We need 500 pistons a year for an oval air cylinder run at up to 10 bar. The bore is two 50.8 mm half circles with centres 26.2 mm apart. From its flat floor to the cap's face is 23.9 mm, and the piston must travel 10.9 mm between them, stopping on each with up to 3,360 N. A bushing flange, 30 mm in diameter, stands 5.5 mm up from the floor, and a 3.2 mm air passage enters the side wall 1.7 mm above it.

The 12.58 mm rod ends 12.5 mm behind the piston's front face and takes a 1/4-20 screw from the rear. The cap has a 41.3 mm pocket there, 22 mm deep. Hall switches outside one broad face, 13.1 mm either side of the centre, must sense the piston whichever way up it is fitted.

Stroke and stops leave 13 mm for the piston's body, and the seals have to share it with the bushing. A cup 31 mm wide and 6 mm deep passes over the flange with 0.5 mm to spare. Round it a 37 mm hub, 2 mm high, lands on the floor, so the air passage is never shut off. At the rear, a 22 mm boss reaches 5 mm into the cap's pocket and gives the screw 5.5 mm of metal to clamp.

The body is 50.3 mm across, with a groove for a PTFE strip that keeps it off the bore. Behind that is a 44.75 mm groove for a standard round four-lobed ring, which stretches 2.5% to follow the oval. Another groove in the pilot seals the rod.

Four holes for 6 mm magnets, two toward each broad face, put one under each switch either way up. It is milled from 6061-T6 flat bar and hardcoated.

The model, in FreeCAD:

```python
"""Piston."""

import FreeCAD as App
import Part
from FreeCAD import Vector

IN = 25.4
EDGE = 0.3  # break on outside edges
LEAD = 0.4  # lead-in at the cup and the pilot, and chamfer on the hub and the boss
CLEAR_1_4 = 6.75
O_GROOVE_W = 2.4
O_GLAND = 1.38
COAT_PLAY = 0.12  # off a shaft, for its coat and that of its bore
SWITCH_SPAN = 26.2
BORE_FLAT = 26.2
ROD_BORE = IN / 2
ROD_D = ROD_BORE - COAT_PLAY
PISTON_D, PISTON_L = 50.3, 13
HUB_D, HUB_L = 37, 2  # stops on the bore's floor and leaves the air passage open
MAGNET_L = 3
MAGNET_HOLE = 6.15
MAGNET_HEIGHT = 19.4
MAGNET_PLACES = [(side * SWITCH_SPAN / 2, row * MAGNET_HEIGHT) for row in (-1, 1) for side in (-row, row)]
CUP_D, CUP_DEPTH, PILOT_DEPTH = 31, 6, 12.5  # the cup passes over the bushing's flange
BOSS_D, BOSS_L = 22, 5
PILOT_GROOVE_Z, PILOT_GROOVE_D = 7.7, ROD_D + 2 * O_GLAND
WEAR_GROOVE_Z = 3.3
WEAR_GROOVE_W = 3.15
WEAR_GROOVE_D = 47.6
QUAD_GROOVE_Z, QUAD_GROOVE_W, QUAD_GROOVE_D = 7.6, 4.15, 44.75


def band(d, z, length):
    """A round piece on the piston's axis."""
    return Part.makeCylinder(d / 2, length, Vector(0, 0, z))


def taper(start_d, end_d, z):
    """A chamfer or a lead-in on the piston's axis."""
    return Part.makeCone(start_d / 2, end_d / 2, LEAD, Vector(0, 0, z))


def oval(z, height, length):
    """A piece with the bore's outline, or one parallel to it."""
    x, r = BORE_FLAT / 2, height / 2
    outline = Part.Wire([
        Part.LineSegment(Vector(-x, -r, z), Vector(x, -r, z)).toShape(),
        Part.Arc(Vector(x, -r, z), Vector(x + r, 0, z), Vector(x, r, z)).toShape(),
        Part.LineSegment(Vector(x, r, z), Vector(-x, r, z)).toShape(),
        Part.Arc(Vector(-x, r, z), Vector(-x - r, 0, z), Vector(-x, -r, z)).toShape(),
    ])
    return Part.Face(outline).extrude(Vector(0, 0, length))


lands = ((HUB_L, WEAR_GROOVE_Z), (WEAR_GROOVE_Z + WEAR_GROOVE_W, QUAD_GROOVE_Z), (QUAD_GROOVE_Z + QUAD_GROOVE_W, PISTON_L))
piston = oval(HUB_L, QUAD_GROOVE_D, PISTON_L - HUB_L)
piston = piston.multiFuse(
    [oval(WEAR_GROOVE_Z, WEAR_GROOVE_D, WEAR_GROOVE_W)]
    + [oval(start, PISTON_D, end - start) for start, end in lands]
).removeSplitter()
rims = [e for e in piston.Edges if min(abs(e.CenterOfMass.z - z) for z in (HUB_L, PISTON_L)) < 0.001]
piston = piston.makeChamfer(EDGE, rims)

hubs = [
    taper(HUB_D - 2 * LEAD, HUB_D, 0),
    band(HUB_D, LEAD, HUB_L - LEAD),
    band(BOSS_D, PISTON_L, BOSS_L - LEAD),
    taper(BOSS_D, BOSS_D - 2 * LEAD, PISTON_L + BOSS_L - LEAD),
]
piston = piston.multiFuse(hubs).removeSplitter()

piston = piston.cut(band(CLEAR_1_4, 0, PISTON_L + BOSS_L))
for bore, mouth, floor in ((CUP_D, 0, CUP_DEPTH), (ROD_BORE, CUP_DEPTH, PILOT_DEPTH)):
    piston = piston.cut(band(bore, mouth, floor - mouth))
    piston = piston.cut(taper(bore + 2 * LEAD, bore, mouth))
piston = piston.cut(band(PILOT_GROOVE_D, PILOT_GROOVE_Z, O_GROOVE_W))
for x, y in MAGNET_PLACES:
    piston = piston.cut(Part.makeCylinder(MAGNET_HOLE / 2, MAGNET_L, Vector(x, y, HUB_L)))

result = piston.removeSplitter()
Part.show(result)
```
